This mount holds a 32 mm gearmotor on the flat, 60 mm wide face of a camera head's arm; take the motor's axis as datum. The motor comes through a 34 mm wide opening in the arm. Its face has a 20 mm pilot, 2 mm high, and four M3 threads on a 26 mm circle. Its pinion meshes, centred 27 mm above the arm, with a wheel 50.25 mm away, pressing with 156 N; the gearhead is rated for 250 N at 10 mm from its face. The mesh must be adjustable 0.5 mm inward and 3.5 mm outward. Four M4 screws pass through the arm at ±10 mm along and ±22 mm across. The wheel's 60 mm flange reaches down to 17 mm above the arm, and the pinion's hub begins at 18.5 mm. A limit switch, 5 mm in diameter, stands 15 mm high on the arm, 21.7 mm from the motor's axis toward the wheel and 16.5 mm to one side. Sixty are made a year.

Side load on the gearhead decides the shape. Mounted level with the arm, its face would be 27 mm from the mesh. I mill a block 18 mm thick with a 32.4 mm pocket, 15 mm deep, from below. The gearhead sits inside it, and the distance falls to 12 mm.

That leaves a 3 mm floor with a 20.04 mm hole for the pilot. The M3 screws are countersunk, because the pinion's hub turns only 0.5 mm above the block.

Four slots, 4.5 mm wide with 4 mm of travel, let the mount slide toward or away from the wheel and then clamp with M4 screws. In its working position the 56 mm wide block also covers the arm's opening. Its edge on the wheel's side is 18 mm from the motor's axis, which leaves 2.25 mm to the wheel's flange and 1.2 mm to the limit switch, or 0.7 mm with the mount fully inward.

Aluminium plate needs two set-ups, one from each face, and is anodised for outdoor use.

The model, in build123d:

```python
"""Tilt motor slide."""

import math
from build123d import *

CLEAR = {3: 3.4, 4: 4.5, 5: 5.5, 6: 6.6, 8: 9.0, 10: 11.0}
SINK = {3: 6.92, 4: 9.16, 5: 11.4}  # ISO 10642 heads, 0.1 under the face
MOTOR_D = 32
GEARHEAD_PCD = 26
GEARHEAD_PILOT = 20
GEARHEAD_S = 15  # its face is 12 mm from the middle of the mesh, which presses with 156 N at the rated torque
GEARHEAD_POCKET_D, PILOT_SEAT = MOTOR_D + 0.4, GEARHEAD_PILOT + 0.04  # the slide closes the arm's opening all round the gearhead
TILT_SLIDE = (-18, 32)
SLIDE_T = 18
SLIDE_W, SLIDE_R = 56, 4
MESH_OUT, MESH_IN = 3.5, 0.5  # travel of the motor slide
SLIDE_SCREWS = [(u, y) for u in (-10, 10) for y in (-22, 22)]
LOW = (Align.CENTER, Align.CENTER, Align.MIN)


def polar(radius, degrees):
    return radius * math.cos(math.radians(degrees)), radius * math.sin(math.radians(degrees))


def on(z, points):
    return Locations(*[(x, y, z) for x, y in points])


GEARHEAD_SCREWS = [polar(GEARHEAD_PCD / 2, a) for a in (45, 135, 225, 315)]
SLIDE_SLOTS = [(u + (MESH_IN - MESH_OUT) / 2, y) for u, y in SLIDE_SCREWS]


def slide_outline(start, end):
    with BuildSketch() as sketch:
        with Locations(((start + end) / 2, 0)):
            RectangleRounded(end - start, SLIDE_W, SLIDE_R)
    return sketch.sketch


def slide_block(start, end):
    extrude(slide_outline(start, end), SLIDE_T)
    Cylinder(GEARHEAD_POCKET_D / 2, GEARHEAD_S, align=LOW, mode=Mode.SUBTRACT)
    Hole(PILOT_SEAT / 2)
    with on(SLIDE_T, GEARHEAD_SCREWS):
        CounterSinkHole(CLEAR[3] / 2, SINK[3] / 2, counter_sink_angle=90)
    with BuildSketch() as slots:
        with Locations(*SLIDE_SLOTS):
            SlotCenterToCenter(MESH_IN + MESH_OUT, CLEAR[4])
    extrude(slots.sketch, SLIDE_T, mode=Mode.SUBTRACT)


with BuildPart() as slide:
    slide_block(*TILT_SLIDE)

result = slide.part
```
